On the input shaft of a linear stage, the aluminium pulley's hub and the inner ring of a 6203 bearing sit 5.4 mm apart. A loose part has to fill that gap and hold the hub against a collar on its far side.

The shaft there is 17.01 mm in diameter. The hub's bore is 20 mm, opened to 21 mm at the face by a chamfer, with one 6 mm keyway. The bearing needs an abutment of at least 21.2 mm; its inner ring ends at about 23.9 mm, where the seal begins. A spring washer loads the stack with 100 N all the time, and the bearing is pressed on against it in assembly. All of it turns together. We build 800 a year.

A short ring turned from free-cutting steel 11SMnPb30 is enough: it is only squeezed, and it turns with the shaft.

Its outside diameter is the one real choice. Too small, and it drops into the hub's 21 mm chamfer and misses the bearing's 21.2 mm abutment. Too large, and it reaches over the standing seal, which begins at 23.9 mm. At 23 mm, with 0.3 mm chamfers, the face reaches 22.4 mm. It bears on about 45 mm² of the hub, so the washer's 100 N gives just over 2 N/mm².

The 17.1 mm bore slides over the journal with 0.09 mm to spare, so the ring needs no pressing. Length is 5.4 mm, the gap itself. Both ends are chamfered alike, so it cannot be fitted the wrong way round.

The part in OpenSCAD (millimetres):

```openscad
// Drive spacer.

$fn = 96;

LEAD_IN = 0.3;
DRIVE_BEARING = [17, 47, 14];  // 6303-2RS, the shaft's other bearing; the 6203's near face lies as far from the pulley's middle
BEARING_OUT_X = 35;
BEARING_IN_X = BEARING_OUT_X - DRIVE_BEARING[2];
PULLEY_FACE = 27;
FLANGE_T = 1.5;
STAKE = 0.6;  // the hub's rim, rolled over each flange
SPACER_D = 23;  // abutment of the 6203, which needs 21.2; it clamps the pulley's hub to the collar
SPACER_BORE = 17.1;
HUB_X = PULLEY_FACE / 2 + FLANGE_T + STAKE;
SPACER_L = BEARING_IN_X - HUB_X;

module tube(outside, bore, length, edge) {
    rotate_extrude()
        polygon([
            [bore / 2 + edge, 0],
            [outside / 2 - edge, 0],
            [outside / 2, edge],
            [outside / 2, length - edge],
            [outside / 2 - edge, length],
            [bore / 2 + edge, length],
            [bore / 2, length - edge],
            [bore / 2, edge]
        ]);
}

tube(SPACER_D, SPACER_BORE, SPACER_L, LEAD_IN);
```
